A roller that holds up the top run of a robot's track turns on two sealed 6201 ball bearings, on a fixed 12 mm axle. The shoulders for their outer rings are 92 mm apart inside the roller, in a 19 mm bore, and an M6 screw at the axle's end clamps the inner rings with up to 6 kN. Something must stand between the inner rings, so that this load doesn't pass through the balls; it doesn't turn, it may get damp and salty, and 20 are needed yearly.

The length is the one size that matters. At 92 mm, the same as the distance between the outer rings' shoulders, both bearings sit straight and the screw's load runs from ring to ring. If it is shorter, the screw draws the inner rings together and loads the balls. So the distance is measured in each roller, and the spacer is faced 0 to 0.05 mm longer; the second bearing, pressed in by both rings, then stops that much short of its shoulder.

It is a turned tube of 303 stainless, which cuts cleanly and doesn't rust onto the axle. The 12.5 mm bore slides over the axle with 0.25 mm all round. The outside is 16 mm, which leaves 1.5 mm to the turning roller and keeps the ends on the inner rings, away from the seals.

Small chamfers reduce each end face to 15.4 mm outside. Its area is then 64 mm², but the inner ring's rounded corner, up to 1 mm wide at the bore, can leave only 32 mm² of it in contact. There 6 kN presses with 186 MPa, just under the 190 MPa at which the softest 303 yields.

CAD program (FreeCAD, mm):

```python
"""Roller spacer. Between the inner rings, so that the screw's load passes by the balls"""

import FreeCAD as App
import Part
from FreeCAD import Vector

DISC_OUT = 58
BEARINGS = {"6201": (12, 32, 10), "6204": (20, 47, 14), "6206": (30, 62, 16), "6007": (35, 62, 14)}

half = DISC_OUT - 2 - BEARINGS["6201"][2]
spacer = Part.makeCylinder(8, 2 * half, Vector(0, 0, -half))
rims = [e for e in spacer.Edges if isinstance(e.Curve, Part.Circle)]
spacer = spacer.makeChamfer(0.3, rims)
spacer = spacer.cut(Part.makeCylinder(6.25, 2 * half + 2, Vector(0, 0, -half - 1)))

result = spacer
Part.show(result)
```
